The deck joins a quadcopter's four arms, the electronics above and the computer below. We need 500 a year.

From the middle between the rotors, x left, y rearward, in mm:
- Arm posts: M3 screws from below at ±27, ±48.
- Arm roots: M3 screws from above at ±9, ±46.
- Power-board standoffs: M3 from above at ±22.5, ±22.5, fitted when the underside is already closed.
- Computer: M2.5 at ±24, ±28.5.
- Nose bracket: M3 at ±22, -63.
- Mast: M2.5 at ±10 about (0, -64). A camera lies 0.5 below, so nothing may project.
- Plugs 8.7 x 3.3 pass at (0, -44) and, two side by side, at (-23, 7). One of 9.9 x 3.3 passes at (-23, -11.5).

The propeller discs begin 32 either side of the centreline; stay out of their wash. A hard landing bends the deck across the centreline with 1,900 N mm.

Everything meets the deck on flat faces, so I rout it from 3 mm phenolic laminate, which also insulates under the power board. It is 62 mm wide, which keeps it 1 mm clear of the propeller discs on each side.

The slot at (0, -44) lies on the bending line. The front half still has 79 - 14 = 65 mm of sheet there: 1,900 / (65 x 3² / 6) = 19 MPa, well below the laminate's strength of about 100 MPa.

The root and standoff holes are 4.2 mm for press nuts. Under the standoffs the deck is already closed when they go in, and nobody could hold a loose nut there. The mast holes are countersunk from below to 5.7 mm, so the heads clear the camera. The front two sit 5 mm from the edge, two screw diameters.

The plug slots are 14 x 6, 21 x 5 and 12 x 5 mm, with round ends that suit the cutter. The tail runs on to y 94 and has six more slots.

The part in build123d (millimetres):

```python
"""Deck."""

from build123d import *

M3_CLEAR = 3.2
M25_CLEAR = 2.7
ROTORS = [("front right", -1, -1, 1, 21), ("rear left", 1, 1, 1, 45), ("front left", 1, -1, -1, 73), ("rear right", -1, 1, -1, 32)]
DECK_T = 3
BODY_W = 62
NOSE_Y, NOSE_R, TAIL_Y, TAIL_R = -79, 7, 94, 3
SLOT_W, TAIL_SLOT_L, TAIL_SLOT_Y, TAIL_SLOT_PITCH, CROSS_SLOT_L, CROSS_SLOT_Y = 3, 17, 81, 11.5, 33, 63.5
RISER_Y, RISER_SLOT = -44, (14, 6)  # way for the downward sensors' leads and their plugs
WAY_X, WAY_W, FEED_WAY, SERIAL_WAY = -23, 5, (-11.5, 12), (7, 21)  # ways for the computer's leads and their plugs, each y and length
PRESS_NUT_HOLE, MAST_SINK_D = 4.2, 5.7
POST_X, POST_Y = 27, 48
ROOT_X = 9
ROOT_Y = 46
STACK_PITCH = 45
COMPUTER_X = 24
COMPUTER_Y = 28.5
NOSE_SCREW_X = 22
NOSE_SCREW_Y = -63
MAST_Y = -64
MAST_PITCH = 20


def corners(x, y):
    return [(sx * x, sy * y) for _, sx, sy, _, _ in ROTORS]


def outline(points, plane=Plane.XY):
    """A polygon of (x, y) or (x, y, corner radius)."""
    with BuildSketch(plane) as sketch:
        with BuildLine():
            Polyline([p[:2] for p in points], close=True)
        make_face()
        for x, y, r in (p for p in points if len(p) == 3):
            fillet(sketch.vertices().sort_by_distance((x, y, 0))[0], r)
    return sketch.sketch


half = BODY_W / 2
with BuildPart() as deck:
    with BuildSketch():
        add(outline([(-half, NOSE_Y, NOSE_R), (half, NOSE_Y, NOSE_R), (half, TAIL_Y, TAIL_R), (-half, TAIL_Y, TAIL_R)]))
        with Locations((0, TAIL_SLOT_Y)), GridLocations(TAIL_SLOT_PITCH, 0, 5, 1):
            SlotOverall(TAIL_SLOT_L, SLOT_W, rotation=90, mode=Mode.SUBTRACT)
        with Locations((0, CROSS_SLOT_Y)):
            SlotOverall(CROSS_SLOT_L, SLOT_W, mode=Mode.SUBTRACT)
        for y, length in (FEED_WAY, SERIAL_WAY):
            with Locations((WAY_X, y)):
                SlotOverall(length, WAY_W, rotation=90, mode=Mode.SUBTRACT)
        with Locations((0, RISER_Y)):
            SlotOverall(*RISER_SLOT, rotation=90, mode=Mode.SUBTRACT)
    extrude(amount=DECK_T)
    with Locations(*corners(POST_X, POST_Y), (NOSE_SCREW_X, NOSE_SCREW_Y), (-NOSE_SCREW_X, NOSE_SCREW_Y)):
        Hole(M3_CLEAR / 2)
    with Locations(*corners(ROOT_X, ROOT_Y), *corners(STACK_PITCH / 2, STACK_PITCH / 2)):
        Hole(PRESS_NUT_HOLE / 2)
    with Locations(*corners(COMPUTER_X, COMPUTER_Y)):
        Hole(M25_CLEAR / 2)
    with Locations(Location((0, MAST_Y, 0), (180, 0, 0))), GridLocations(MAST_PITCH, MAST_PITCH, 2, 2):
        CounterSinkHole(M25_CLEAR / 2, MAST_SINK_D / 2, counter_sink_angle=90)

result = deck.part
```
